On the right side of a toy robot's head we want a glowing ear that small hands can't pull off, lit by a lamp inside the head, at 100,000 a year. The head's front and rear halves meet on an upright plane through the ear, their side wall is 2.2 mm thick, and where they meet they leave two windows through it, each 6.4 mm fore and aft and 3.8 mm high, with centres 29.9 mm apart in height; the ear can be laid in before the halves close.

The head closes around the ear, so no glue or screw is needed. Behind an outer ring lies a stirrup: two legs, 6.1 by 3.3 mm, pass through the windows, and a bar 1.6 mm thick joins them inside the wall. Once the halves are shut, the bar can't follow the ring out.

The same bar and legs are the only clear path through the wall, and lead the lamp's light into the ring. That calls for a translucent material which also takes knocks, so it is green polycarbonate, injection moulded.

The ring is 21.5 by 33.5 mm and 3.2 mm wide. It leaves 0.1 mm of each window bare at the outer edge and 0.5 mm at the inner one, where the leg fills all but about 0.2 mm. It stands 3.2 mm proud at most, with a crest curved to 90 mm and edges bevelled along its sides; at the top and bottom the crest dips to 1.6 mm and leaves no bevel. The bar's outer face lies 2.7 mm behind the ring, 0.5 mm more than the wall's thickness. The wall curves away toward the jaw and fore and aft, which takes up about 0.1 mm of it and leaves about 0.4 mm of play. At 3.5 mm behind the ring the bar would be too loose: the ring would rattle and could be lifted about 1.2 mm off the head.

The legs stand 26.5 mm apart inside, and the ring hides all but 0.3 mm of each. The wall between the windows measures 26.1 mm, and the windows' draft adds up to 0.1 mm to it, so legs only 26.1 mm apart would bind. Fore and aft, legs and bar are 6.1 mm wide in a 6.4 mm window, which leaves about 0.3 mm; legs of 5.2 mm would let the ring slide 1.2 mm.

A plain two-part mould will do, because the steel that forms the gap between the legs draws straight out through the ring. The gap widens to 26.6 mm just under the ring, whose hole is 27.2 mm high there. A ring 3.6 mm wide would overhang the gap by 0.1 mm at each end, and the bar at the slanted lower corner, and would lock that steel in.

The part in FreeCAD (millimetres):

```python
"""Right ear."""

import math
import FreeCAD as App
import Part
from FreeCAD import Vector

WALL = 2.2
DRAFT = 1.0
RIGHT = -1
EAR = [(-10, 339.5, 5), (6, 339.5, 4), (7, 347, 4), (11.5, 352, 4), (11.5, 373, 6), (-10, 373, 5)]
EAR_X, EAR_RING, EAR_HIGH, EAR_CURVE, EAR_LEGS = 38.7, 3.2, 3.2, 90, (341.3, 371.2)  # a wider ring would lock in the steel between the legs


def tan(angle):
    return math.tan(math.radians(angle))


def rect(x0, x1, y0, y1, r=0):
    return [(x0, y0, r), (x1, y0, r), (x1, y1, r), (x0, y1, r)]


def outline(points, inset=0.0, z=0.0):
    """A closed wire through corners (x, y, radius), moved inward by inset, at the height z."""
    if sum(a[0] * b[1] - b[0] * a[1] for a, b in zip(points, points[1:] + points[:1])) < 0:
        points = points[::-1]
    spots, corners = [Vector(p[0], p[1], z) for p in points], []
    for k, p in enumerate(spots):
        u, v = (p - spots[k - 1]).normalize(), (spots[(k + 1) % len(spots)] - p).normalize()
        bend = math.atan2(u.cross(v).z, u.dot(v))
        p = p + Vector(-u.y - v.y, u.x + v.x, 0) * (inset / (1 + u.dot(v)))
        r = max(points[k][2] - inset * math.copysign(1, bend), 0.2) if points[k][2] else 0
        run = r * math.tan(abs(bend) / 2)
        corners.append([p - u * run, p + (v - u).normalize() * (r / math.cos(bend / 2) - r), p + v * run] if r else [p])
    edges = []
    for corner, after in zip(corners, corners[1:] + corners[:1]):
        if len(corner) > 1:
            edges.append(Part.Arc(*corner).toShape())
        edges.append(Part.LineSegment(corner[-1], after[0]).toShape())
    return Part.Wire(edges)


def stack(points, levels):
    """An outline carried through levels (z, inset)."""
    return Part.makeLoft([outline(points, inset, z) for z, inset in levels], True, True)


def pad(points, z0, z1, draft=DRAFT, bevel=0.0):
    """An outline that holds at z0 and narrows toward z1 by the draft (widens, if that is negative)."""
    top = abs(z1 - z0) * tan(draft)
    if bevel:
        return stack(points, [(z0, 0), (z1 - math.copysign(bevel, z1 - z0), top), (z1, top + bevel)])
    return stack(points, [(z0, 0), (z1, top)])


def ear(hand):
    """A light ring with a stirrup that the head's halves shut in; z is outward from the head's middle, y the height above the robot's floor,
    and x forward from the plane where the halves meet."""
    ring, back = [(hand * x, y, r) for x, y, r in EAR], EAR_X - WALL - 0.5  # the wall's curve takes up 0.1 of this, the rest is play
    crest = Part.makeCylinder(EAR_CURVE, 40)
    crest.Placement = App.Placement(
        Vector(-20, sum(EAR_LEGS) / 2, EAR_X + EAR_HIGH - 0.05 - EAR_CURVE),
        App.Rotation(Vector(0, 1, 0), 90),
    )
    part = pad(ring, EAR_X, EAR_X + EAR_HIGH, bevel=1).common(crest)
    part = part.cut(stack(ring, [(EAR_X - 1, EAR_RING), (EAR_X + EAR_HIGH - 1, EAR_RING - 0.1), (EAR_X + EAR_HIGH + 0.1, EAR_RING - 1)]))
    part = part.fuse(pad(rect(-3.05, 3.05, EAR_LEGS[0] - 1.6, EAR_LEGS[1] + 1.6), EAR_X, back - 1.6)).removeSplitter()
    return part.cut(pad(rect(-4, 4, EAR_LEGS[0] + 1.7, EAR_LEGS[1] - 1.7), back, EAR_X, draft=-DRAFT))  # clears the wall between the windows


result = ear(RIGHT)
Part.show(result)
```
